A laser engraver's optical head of about 0.3 kg runs left and right on a linear ball block. Design the piece that ties block, head and drive belt together.

Datum: the lens axis and the block's top face; y to the rear, z up.

- Block: four M3 threads at x = ±7.5, y = 38 and 58.
- Head: three M3 standoffs at (±16, 27) and (0, 68), pointing up.
- End buffers, 12 mm in diameter, are screwed on top at (±30, 26) with M3. They alone may touch the end stops.
- Belt: its flat back faces forward at y = 17.2, centred at z = -14.5, 6.35 wide. A clamp plate behind it takes two M3 screws at x = 0, z = -8 and -21. Pull up to 40 N.
- Home sensor: a slot 5 wide, centred on y = 16.2, with its floor at z = -25.4. At the left stop its light beam is 33 left of the lens, and must be dark.
- 1,200 a year.

Everything on top wants a flat plate, and both belt and sensor want a vertical sheet at nearly the same y. So the piece is an angle: a plate on the block and an apron folded down in front of the belt. Laser-cut DC01 of 2 mm does it, with one fold and black powder coat.

The apron's rear face is at y = 17.2, flat on the belt's back, and the clamp squeezes the belt against it. The same apron is the sensor's flag. Its middle plane runs in the middle of the slot, with 1.5 mm of air on each side.

Half the width is 35. That reaches 2 past the sensor's light beam at the left stop, yet ends 1 short of the buffers' outside, so they touch first. The apron hangs to z = -25 in the middle, for the lower clamp screw. Toward both ends it is trimmed by 1.5, which leaves 1.9 over the sensor's floor.

Two-millimetre sheet is thin for threads, so standoffs and buffers screw into five clinch nuts. Behind the block the plate narrows to 28.

The part in build123d (millimetres):

```python
"""X carriage. Lies on the ball block; its apron carries the belt clamp and trips the X home sensor."""

import math
from build123d import *

STEEL = 2
HEAD_Y = 170
ROD_Z = 170
CAR_HIGH = 18
PITCH = 2.032
TEETH = 20
BELT_BACK = 0.376
PULLEY_R = TEETH * PITCH / (2 * math.pi)
PULLEY_MID = 11.5  # from the hub's end to the middle of the teeth
PLATE_Z = ROD_Z + CAR_HIGH  # underside of the gantry's end plates
BEAM_Y = 218
BEAM_H = 15
BEAM_Z = PLATE_Z + STEEL
BLOCK_H, BLOCK_HOLES = 13, [(x, y) for x in (-7.5, 7.5) for y in (-10, 10)]
CARRIAGE_Z, CARRIAGE_HALF = BEAM_Z + BEAM_H + BLOCK_H, 35
BUFFER_AT = [(-30, 26), (30, 26)]
X_MOTOR_AT, X_BELT_Z, X_CLAMP_PITCH = (58, 194), BEAM_Z + 2 + PULLEY_MID, 13
APRON_Y = X_MOTOR_AT[1] - PULLEY_R - BELT_BACK  # the carriage's apron lies on the belt's back
POST_AT = [(-16, 27), (16, 27), (0, 68)]
UP = (0, 0, 1)
RIGHT = (1, 0, 0)
REAR = (0, 1, 0)
CLINCH = {3: (4.2, 6.3, 1.5), 4: (5.4, 7.9, 2)}  # hole, diameter and height of a clinch nut
CLEAR = {2: 2.4, 3: 3.4, 4: 4.5, 5: 5.5, 8: 9}  # clearance holes; a tapped hole is drawn at the thread's size


def sin(angle):
    return math.sin(math.radians(angle))


def cos(angle):
    return math.cos(math.radians(angle))


def tan(angle):
    return sin(angle) / cos(angle)


def outline(*corners):
    """A closed sketch through corners (x, y), or (x, y, radius) where they are rounded."""
    points, edges, ends = [Vector(c[0], c[1]) for c in corners], [], []
    for k, (corner, point) in enumerate(zip(corners, points)):
        back, on = (points[k - 1] - point).normalized(), (points[(k + 1) % len(points)] - point).normalized()
        reach = corner[2] / tan(back.get_angle(on) / 2) if len(corner) > 2 else 0
        ends.append((point + back * reach, point + on * reach))
        if reach:
            edges.append(Edge.make_tangent_arc(ends[-1][0], -back, ends[-1][1]))
    edges += [Edge.make_line(a[1], b[0]) for a, b in zip(ends, ends[1:] + ends[:1]) if (a[1] - b[0]).length > 1e-6]
    return Face(Wire(edges))


def strip(t, *corners, r=None):
    """Section of a bent sheet, t thick to the left of the corners. The inside radius is r, or a corner's third number."""
    points = [Vector(c[0], c[1]) for c in corners]
    ways = [(b - a).normalized() for a, b in zip(points, points[1:])]
    near, far = [], []
    for corner, point, a, b in zip(corners, points, ways[:1] + ways, ways + ways[-1:]):
        turn, inside = a.cross(b).Z, corner[2] if len(corner) > 2 else r or t
        other = point + Vector(-a.Y - b.Y, a.X + b.X) * (t / (1 + a.dot(b)))
        radii = (0, 0) if abs(turn) < 1e-9 else (inside + t, inside) if turn > 0 else (inside, inside + t)
        near.append((point.X, point.Y, radii[0]))
        far.append((other.X, other.Y, radii[1]))
    return outline(*near, *far[::-1])


def disc(d, centre=(0, 0)):
    return Face(Wire.make_circle(d / 2, Plane((*centre, 0))))


def pad(axis, start, end, *sketches, mode=Mode.ADD, frame=Location()):
    """Extrudes sketches along an axis from start to end. They are drawn in y-z, x-z or x-y."""
    plane, way = {"x": (Plane.YZ.offset(start), RIGHT), "y": (Plane.XZ.offset(-start), REAR), "z": (Plane.XY.offset(start), UP)}[axis]
    turned_way = (Location((0, 0, 0), frame.orientation) * Location(way)).position * math.copysign(1, end - start)
    extrude([frame * plane.location * sketch for sketch in sketches], abs(end - start), turned_way, mode=mode)


def cut(axis, start, end, *sketches, frame=Location()):
    pad(axis, start, end, *sketches, mode=Mode.SUBTRACT, frame=frame)


def holes(axis, start, end, d, centres, frame=Location()):
    cut(axis, start, end, *[disc(d, centre) for centre in centres], frame=frame)


def shifted(points, by):
    return [(x + by[0], y + by[1]) for x, y in points]


half, apron, hem = CARRIAGE_HALF, APRON_Y - STEEL - HEAD_Y, BEAM_Z + 3 - CARRIAGE_Z
with BuildPart() as carriage:
    pad("x", -half, half, strip(STEEL, (apron + 8, STEEL), (apron, STEEL), (apron, hem)))
    cut("y", apron, apron + STEEL, *[outline((side * 8, hem), (side * half, hem), (side * half, hem + 1.5), (side * 14, hem + 1.5)) for side in (-1, 1)])  # clears the sensor's floor
    pad("z", 0, STEEL, outline((-half, apron + 6), (half, apron + 6), (half, 34, 3), (14, 60, 3), (14, 74, 3), (-14, 74, 3), (-14, 60, 3), (-half, 34, 3)))
    holes("z", 0, STEEL, CLEAR[3], shifted(BLOCK_HOLES, (0, BEAM_Y - HEAD_Y)))
    holes("z", 0, STEEL, CLINCH[3][0], POST_AT + BUFFER_AT)
    holes("y", apron, apron + STEEL, CLEAR[3], [(0, X_BELT_Z - CARRIAGE_Z + side * X_CLAMP_PITCH / 2) for side in (-1, 1)])

result = carriage.part
```
